At the rear of a slewing deck, two tower plates carry the foot of a lifting arm. The boom's moment comes down through them and must reach two upright girders, one on each side, that lead it to the slewing ring.

- Datum: the arm's pivot axis, 130 mm above the deck.
- The girders' inner faces are 572 mm apart. The tower plates, 15 mm thick, stand 67.5 mm to each side of the middle.
- The girders end 222 mm behind the pivot. Side walls, 6 mm thick, are fitted later against their inner faces, notched round the part with 0.3 mm of room in front and on top.
- The arm's end sweeps a radius of 110 mm about the pivot.
- A rear cover's frame starts 222 mm behind the pivot.
- Links swing 255 mm above the deck.
- Load: 60 kN·m about an axis parallel to the pivot, entering at the tower plates and leaving equally at both girders.
- Two needed a year.

The moment twists whatever joins the plates to the girders, with 30 kN·m toward each end. Only a closed section suits that.

I use rectangular hollow section, 100 × 200 × 10 mm in S355, sawn square to 572 mm so that it fits between the girders. Its shear stress is T / (2At) = 30 × 10⁶ / (2 × 90 × 190 × 10) = 88 MPa. Slit open, the same wall would see well over 1,000 MPa.

The 100 mm depth fits between the arm's sweep and the rear cover, with its front face 120 mm behind the pivot. The 200 mm height stays 55 mm below the links and gives the tower plates a tall front face and a flat top to weld to.

It needs no holes or end plates: the girders close its ends.

Plain square ends couldn't be welded soundly to the girders: a fillet fouls the side walls in front and on top, and at the rear it has only 2 mm of girder to sit on, where a throat of 1.4 mm would see 88 × 10 / 1.4 = 630 MPa. So both ends have an outside bevel of 8 mm × 45° all round, for flush butt welds that see 88 × 10 / 8 = 110 MPa and are made before the section goes onto the deck.

The part in build123d (millimetres):

```python
"""Torsion box.

x runs along it, and the middle between the girders is at x = -120; y points to the rear, z up.
Its centre line is y = z = 0, which lies 170 behind the arm's pivot and 30 below it.
"""

import math
from build123d import *

WALL_X = (-400, 160)
WALL_THICK = 6
TORSION_Y = (1020, 1120)
TORSION_HIGH = 200
TORSION_BEVEL = 8  # outside, round both ends, for flush butt welds to the girders
X = Vector(1, 0, 0)
Y = Vector(0, 1, 0)
CUT = Mode.SUBTRACT


def outline(corners):
    """A face through corners (u, v), or (u, v, radius) where they are rounded."""
    spots, runs = [Vector(c[0], c[1]) for c in corners], []
    for k, corner in enumerate(corners):
        here = spots[k]
        back, on = (spots[k - 1] - here).normalized(), (spots[(k + 1) % len(spots)] - here).normalized()
        radius, half = corner[2] if len(corner) > 2 else 0, math.radians(back.get_angle(on)) / 2
        reach = radius / math.tan(half)
        runs.append((here + back * reach, here + (back + on).normalized() * (radius / math.sin(half) - radius), here + on * reach) if radius else (here,))
    return closed(runs)


def closed(runs):
    edges = [Edge.make_three_point_arc(*run) for run in runs if len(run) == 3]
    edges += [Edge.make_line(a[-1], b[0]) for a, b in zip(runs, [*runs[1:], runs[0]]) if (a[-1] - b[0]).length > 1e-6]
    return Face(Wire(edges))


def oblong(u, v, radius=0):
    return outline([(u[0], v[0], radius), (u[1], v[0], radius), (u[1], v[1], radius), (u[0], v[1], radius)])


def slab(faces, axis, span, mode=Mode.ADD):
    """Extrudes sketches over span along X (they lie in y, z), Y (x, z) or Z (x, y)."""
    plane = Plane.YZ if axis == X else Plane.XZ if axis == Y else Plane.XY
    faces = faces if isinstance(faces, list) else [faces]
    extrude([Pos(axis * span[0]) * (plane * face) for face in faces], amount=abs(span[1] - span[0]), dir=axis * math.copysign(1, span[1] - span[0]), mode=mode)


def disc(d, at=(0, 0)):
    return Face(Wire.make_circle(d / 2, Plane((at[0], at[1], 0))))


def rounds(d, spots, axis, span, mode=Mode.ADD):
    slab([disc(d, spot) for spot in spots], axis, span, mode)


def holes(d, spots, axis, span):
    rounds(d, spots, axis, span, CUT)


def hollow(w, h, wall, axis, span, at=(0, 0)):
    """A length of rectangular hollow section."""
    u, v = at
    slab(oblong((u - w / 2, u + w / 2), (v - h / 2, v + h / 2), 2 * wall), axis, span)
    slab(oblong((u - w / 2 + wall, u + w / 2 - wall), (v - h / 2 + wall, v + h / 2 - wall), wall), axis, span, CUT)


def tube(w, h, wall, axis, span, *drillings):
    """Rectangular tube, with drillings: (diameter, places, axis, span)."""
    with BuildPart() as piece:
        hollow(w, h, wall, axis, span)
        for drilling in drillings:
            holes(*drilling)
    return piece.part


with BuildPart() as box:
    add(tube(TORSION_Y[1] - TORSION_Y[0], TORSION_HIGH, 10, X, (WALL_X[0] - WALL_THICK, WALL_X[1] + WALL_THICK)))
    first, *_, last = box.faces().sort_by(Axis.X)
    chamfer(first.outer_wire().edges() + last.outer_wire().edges(), TORSION_BEVEL)

result = box.part
```
